Users of our toggle clamp set its clamping force with one small screw, turned with a screwdriver from above. It sits in a link and bears on a hardened cam, and so sets the angle between the two.

The link's boss is 6.5 mm high and tapped M4 × 0.5. A locknut 2 mm high and 7 mm across flats lies on top. Measured from the boss's underside, the tip must stand out 1.5 mm at the lowest force, and the screw must stop there by itself. Three turns out, the tip is level with the underside and the boss takes over.

The tip bears 11 mm from the hinge between link and cam. The toggle's thrust, 5.7 kN at most, passes up to 7.3 mm from that hinge, so the screw never sees more than 5,700 × 7.3/11 = 3.8 kN.

The closed handle's sides stand 16.2 mm apart around it. It must last 200,000 strokes in oil and chips. Quantity: 50,000 a year.

The screw needs its own end stop, so it has a head that lands on the locknut. Under the head it is 10 mm long: 6.5 for the boss, 2 for the nut and 1.5 for the tip. At 0.5 mm a turn, three turns bring the tip level with the boss.

The head is 7 mm across, well inside the handle's sides, and has a 1.2 mm slot for the screwdriver.

The tip is a dome of 7 mm radius, 3.2 mm across, with a cone up to the thread that also helps it start in the boss. At the 3.8 kN ceiling the dome carries about 3,900 MPa on average over its contact patch, against some 4,400 MPa at which steel of 450 HV dents freely, and the thread's core, 9 mm², about 420 MPa. A soft tip would flatten and the setting would drift, so I use 42CrMo4, hardened like a set screw.

A flat tip would lie full on the cam only when the boss does. Standing out 1.5 mm at 11 mm from the hinge, it would be tilted by about 8° and bear on its edge, which would crush and let the setting drift. On the dome the contact stays within 7 × sin 8° = 1 mm of the axis.

The push points at the dome's centre, 5.5 mm above the boss's underside, so with the tip right out it also bends the thread's core there: 3,800 × 5.5 × sin 8° over a section modulus of 3.8 mm³, about 770 MPa. With the 420 that makes some 1,200 MPa, under the 1,300 or so at which such steel yields. The dome will still bed in a little, so the drift over 200,000 strokes has to be tested, and the thread looked over for cracks.

At 50,000 a year the blank is cold headed and the thread rolled, which wastes almost no steel. Nickel plating keeps coolant from rusting it.

The part in OpenSCAD (millimetres):

```openscad
// Force screw, head up. z = 0 is the end of the tip; at the lowest force the boss's underside is at z = 1.5.

$fn = 96;

SCREW_HEAD = [7, 2.4];
SCREW_SLOT = [1.2, 1.2];
SCREW_D = 4;
SCREW_L = 10;
SCREW_TIP = 3.2;
SCREW_DOME = 7;  // radius of the tip's end, which bears on the cam at up to 8 degrees of tilt
DOME_ANGLE = asin(SCREW_TIP / 2 / SCREW_DOME);  // from the axis to the dome's rim

eps = 0.01;

function arc(center, r, from, to, steps = $fn / 4) =
    [for (i = [0:steps])
        let (a = from + (to - from) * i / steps)
        center + r * [cos(a), sin(a)]];

function screw_profile(d, r_under = 0.2, r_top = 0.4) = concat(
    arc([0, SCREW_DOME], SCREW_DOME, -90, DOME_ANGLE - 90),
    [[d / 2, SCREW_DOME * (1 - cos(DOME_ANGLE)) + (d - SCREW_TIP) / 2], [d / 2, SCREW_L]],
    arc([SCREW_HEAD[0] / 2 - r_under, SCREW_L + r_under], r_under, -90, 0),
    arc([SCREW_HEAD[0] / 2 - r_top, SCREW_L + SCREW_HEAD[1] - r_top], r_top, 0, 90),
    [[0, SCREW_L + SCREW_HEAD[1]]]
);

difference() {
    rotate_extrude()
        polygon(screw_profile(SCREW_D));
    translate([0, 0, SCREW_L + SCREW_HEAD[1]])
        cube([SCREW_HEAD[0] + 2 * eps, SCREW_SLOT[0], 2 * SCREW_SLOT[1]], center = true);
}
```
